- Covers a belt drive on the side of a welding robot's wrist. The same part is to serve both sides.
- Datum: the wrist's bending axis, on the seating face; x toward the tool, in mm.
- Under it: a pulley at x 0, and a motor pulley at x −186 on one side and −132 on the other, each adjustable by ±2. They are 34 mm across and reach 17 above the face.
- The wrist's side is 110 high, rounded to radius 55 about the datum, and runs back to x −250.
- M4 threads at x −165 and −52, each at ±48 across. A foam gasket lies between.
- Spatter, dust, and knocks against workpieces.
- Tooling: 15,000 euro at most.
- 1,200 a year.

One shape has to cover both belts, so the raised part is as long as the longer drive needs. It is symmetrical about its middle line, and the same piece fits left and right.

I choose a sand casting in A356. It needs only a pattern and a core box, and it takes knocks and spatter that would dent thin sheet or melt plastic. The wall is 3.8 mm. The dome stands 24 mm above the face, which leaves 3 mm over the pulleys, and its sides have 3° of draft.

A 5 mm flange follows the wrist's outline and is milled flat for the gasket. Four 4.5 mm holes take the screws. Two of them fall beside the dome's middle, so its sides are drawn in there to a waist that clears the heads. Tumbling breaks the edges before painting.

The model, in build123d:

```python
"""Wrist cover."""

import functools
import itertools
import math
from collections import namedtuple
from build123d import *

FOREARM = 1000
UP, DOWN = Vector(0, 0, 1), Vector(0, 0, -1)
LEFT, RIGHT = Vector(0, 1, 0), Vector(0, -1, 0)
DRAFT = 1.5  # of most faces of the sand castings
STOCK = 2
LEAD = 0.5  # chamfer at the mouth of a seat
EDGE_BREAK = 0.3  # chamfer on the cut edges that a hand meets; small pieces are tumbled instead
PITCH = {3: 0.5, 4: 0.7, 5: 0.8, 6: 1, 8: 1.25, 10: 1.5, 12: 1.75, 16: 2, 20: 1.5}  # M20 x 1.5 is the thread of panel fittings, EN 60423
CLEARANCE = {3: 3.4, 4: 4.5, 5: 5.5, 6: 6.6, 8: 9, 10: 11, 12: 13.5, 16: 18}


def sin(degrees):
    return math.sin(math.radians(degrees))


def cos(degrees):
    return math.cos(math.radians(degrees))


def plane(at, way):
    """The plane through a point that looks along way."""
    return Plane(origin=at, x_dir=(0, 1, 0) if abs(way.X) > 1e-6 else (1, 0, 0), z_dir=way)


def on(at, way):
    return Location(plane(at, way))


def corners(points):
    """The outline of a polygon (u, v, corner radius)."""
    circles = []
    for a, b, c in zip(points[-1:] + points, points, points[1:] + points[:1]):
        p, q = (Vector(*a[:2]) - Vector(*b[:2])).normalized(), (Vector(*c[:2]) - Vector(*b[:2])).normalized()
        centre = Vector(*b[:2]) + (p + q) * (b[2] / abs(p.cross(q).Z))
        circles.append((centre.X, centre.Y, math.copysign(b[2], q.cross(p).Z)))
    return circles


def grown(circles, by):
    return [(u, v, r + by) for u, v, r in circles]


def flipped(circles):
    return [(u, -v, r) for u, v, r in circles[::-1]]


def arcs(circles):
    """For each circle of an outline: where its arc starts, its middle and its end."""
    ways = [math.degrees(math.atan2(b[1] - a[1], b[0] - a[0]) + math.asin((a[2] - b[2]) / math.dist(a[:2], b[:2]))) for a, b in zip(circles, circles[1:] + circles[:1])]
    found = []
    for (u, v, r), come, go in zip(circles, ways[-1:] + ways, ways):
        turn = (go - come) % 360 if r >= 0 else -((come - go) % 360)
        found.append([(u + r * sin(come + turn * f), v - r * cos(come + turn * f)) for f in (0, 0.5, 1)])
    return found


def outline(circles):
    bends, edges = arcs(circles), []
    for (start, middle, end), following in zip(bends, bends[1:] + bends[:1]):
        if math.dist(start, end) > 1e-6:
            edges.append(Edge.make_three_point_arc(start, middle, end))
        edges.append(Edge.make_line(end, following[0]))
    return Face(Wire(edges))


def slab(circles, at, way, high, draft=0, edge=0):
    """An outline extruded along way, with draft, and with its far edge rounded. Seen from the left, v still points up."""
    base = plane(at, way)
    with BuildPart() as body:
        extrude(base * outline(flipped(circles) if way in (LEFT, DOWN) else circles), amount=high, dir=way, taper=draft)
        if edge:
            fillet(body.faces().sort_by(Axis(at, way))[-1].edges(), edge)
    return body.part


def turned(profile, at=(0, 0, 0), way=UP):
    """A profile of (radius, height) or (radius, height, corner radius), revolved about way."""
    with BuildPart() as body:
        with BuildSketch(Plane.XZ) as section:
            Polygon(*[p[:2] for p in profile], align=None)
            for p in profile:
                if len(p) > 2:
                    fillet(section.vertices().sort_by_distance(p[:2])[0], p[2])
        revolve(axis=Axis.Z)
    return on(at, way) * body.part


def plug(d, at, way, length, draft=DRAFT):
    return Solid.make_cone(d / 2, d / 2 - length * math.tan(math.radians(draft)), length, plane(at, way))


def block(x0, x1, y0, y1, z0, z1):
    return Solid.make_box(x1 - x0, y1 - y0, z1 - z0, Plane((x0, y0, z0)))


Screws = namedtuple("Screws", "points way m length grip standard", defaults=("ISO4762",))
BUTTON = "ISO7380"
Facing = namedtuple("Facing", "at way w h high")
Seat = namedtuple("Seat", "at way d high mouth island", defaults=(0, 0))
Mouth = namedtuple("Mouth", "at way d")  # the lead-in of a seat that is bored from the other side
Pocket = namedtuple("Pocket", "at way shape high")
Undercuts = namedtuple("Undercuts", "at way toward floor wide")  # screw seats behind a flange: toward each of some points, and from floor outward
Rim = namedtuple("Rim", "at way openings outline", defaults=((0, 0), True))  # the broken edges of a face: its openings between two mean diameters, and its outline
Holes = namedtuple("Holes", "points way d depth kind fine lead", defaults=("drill", 0, 0))  # drill, sink (it ends in the drill's point), flat, ream, bottom (reamed down to the point) or tap; the pitch of a fine thread; a countersunk mouth


def pitch_of(holes):
    return holes.fine or PITCH[holes.d]


def swept(cut):
    """What a feature takes away."""
    if isinstance(cut, Facing):
        return [plane(cut.at, cut.way) * block(-cut.w / 2, cut.w / 2, -cut.h / 2, cut.h / 2, 0, cut.high)]
    if isinstance(cut, Pocket):
        return [slab(cut.shape, cut.at, cut.way, cut.high)]
    if isinstance(cut, Mouth):
        return [plug(cut.d + 2 * LEAD, cut.at, -cut.way, 2 * LEAD, 45)]
    if isinstance(cut, Undercuts):
        return [Plane(cut.at, x_dir=p - Vector(cut.at), z_dir=cut.way) * block(cut.floor, cut.floor + 20, -50, 50, -cut.wide, 0) for p in cut.toward]
    if isinstance(cut, Seat):
        r, inner = cut.d / 2, cut.island / 2
        wall = [(r, cut.mouth - LEAD), (r + LEAD, cut.mouth), (r + LEAD, cut.mouth + 0.01), (r, cut.mouth + 0.01)] if cut.mouth else []
        return [turned([(inner, 0), (r, 0), *wall, (r, cut.high), (inner, cut.high)], cut.at, cut.way)]
    over, point = (STOCK + 0.3, 0.3 * cut.d) if cut.kind in ("sink", "bottom") else (0.3, 0)
    profile = [(0, over), (cut.d / 2, over), (cut.d / 2, -cut.depth), (0, -cut.depth - point)]
    if cut.kind in ("tap", "ream"):  # the drill goes on below the thread or the reamed length
        r, deep = ((cut.d - pitch_of(cut)) / 2, cut.depth + 2.5 * pitch_of(cut)) if cut.kind == "tap" else (cut.d / 2 - 0.1, cut.depth + 1)
        profile[3:] = [(r, -cut.depth), (r, -deep), (0, -deep - 0.36 * r)]
    if cut.lead:
        profile[1:2] = [(cut.d / 2 + cut.lead + over, over), (cut.d / 2, -cut.lead)]
    hole = turned(profile)
    return [on(p, cut.way) * hole for p in cut.points]


def rim_faces(skin, rim):
    return [each for each in skin if each.is_planar and abs((each.center() - rim.at).dot(rim.way)) < 0.01 and each.normal_at().dot(rim.way) > 0.999]


def rim_edges(skin, rim):
    """Among the faces of a part: those edges of the rim from which a side falls away."""
    wires = [wire for flat in rim_faces(skin, rim) for wire in [flat.outer_wire()] * rim.outline + [w for w in flat.inner_wires() if rim.openings[0] < w.length / math.pi < rim.openings[1]]]
    found = [edge for wire in wires for edge in wire.edges()]
    return [edge for side in skin for edge in side.edges() if edge in found and side.distance_to(edge @ 0.5 - rim.way * EDGE_BREAK) < EDGE_BREAK / 2]


def machine(cuts):
    """Takes the features off the part that is being built. Rims that follow each other are broken at once, since they may meet."""
    for kind, run in itertools.groupby(cuts, type):
        if kind is Rim:
            chamfer(list(dict.fromkeys(edge for rim in run for edge in rim_edges(faces(), rim))), EDGE_BREAK)
        else:
            for cut in run:
                add(swept(cut), mode=Mode.SUBTRACT)


COVER_WALL = 3.8
FORK_HALF = 50
FORK_HIGH = 55
COVER_REAR = 833
COVER_FLANGE, COVER_HIGH, COVER_SCREW_X = 5, 24, (COVER_REAR + 2, FOREARM - 52)
COVER_GAP = 1  # each cover lies on a gasket of closed-cell EPDM foam, which is squeezed to this
COVER_Y = FORK_HALF + COVER_GAP
RIGHT_COVER_SCREWS, LEFT_COVER_SCREWS = [Screws([Vector(x, 0, z) + way * (COVER_Y + COVER_FLANGE) for x in COVER_SCREW_X for z in (-48, 48)], way, 4, 14, COVER_FLANGE + COVER_GAP, BUTTON) for way in (RIGHT, LEFT)]
COVER_SHAPE = corners([(-226, -FORK_HIGH, 48), (FORK_HIGH, -FORK_HIGH, 54.5), (FORK_HIGH, FORK_HIGH, 54.5), (-226, FORK_HIGH, 48)])
COVER_RAISED = [(COVER_REAR - FOREARM - 3, 0, 41), (-56, -53, -12), (0, 0, 52), (-56, 53, -12)]
WRIST_COVER_CUTS = [Facing((-84, 0, 0), DOWN, 290, 120, STOCK + 0.5), Holes([(p.X - FOREARM, p.Z, 0) for p in RIGHT_COVER_SCREWS.points], DOWN, CLEARANCE[4], COVER_FLANGE + 0.5)]


@functools.cache
def wrist_cover_casting():
    low = (0, 0, -STOCK)
    with BuildPart() as outer:
        add(slab(COVER_SHAPE, low, UP, COVER_FLANGE + STOCK, DRAFT, 1.5))
        add(slab(COVER_RAISED, low, UP, COVER_HIGH + STOCK, 3, 8))
    return outer.part, [slab(grown(COVER_RAISED, -COVER_WALL), low, UP, COVER_HIGH + STOCK - COVER_WALL, 3, 8 - COVER_WALL)]


casting = wrist_cover_casting()
cuts = WRIST_COVER_CUTS

outer, rooms = casting
with BuildPart() as piece:
    add(outer)
    for room in rooms:
        add(room, mode=Mode.SUBTRACT)
    machine(cuts)

result = piece.part
```
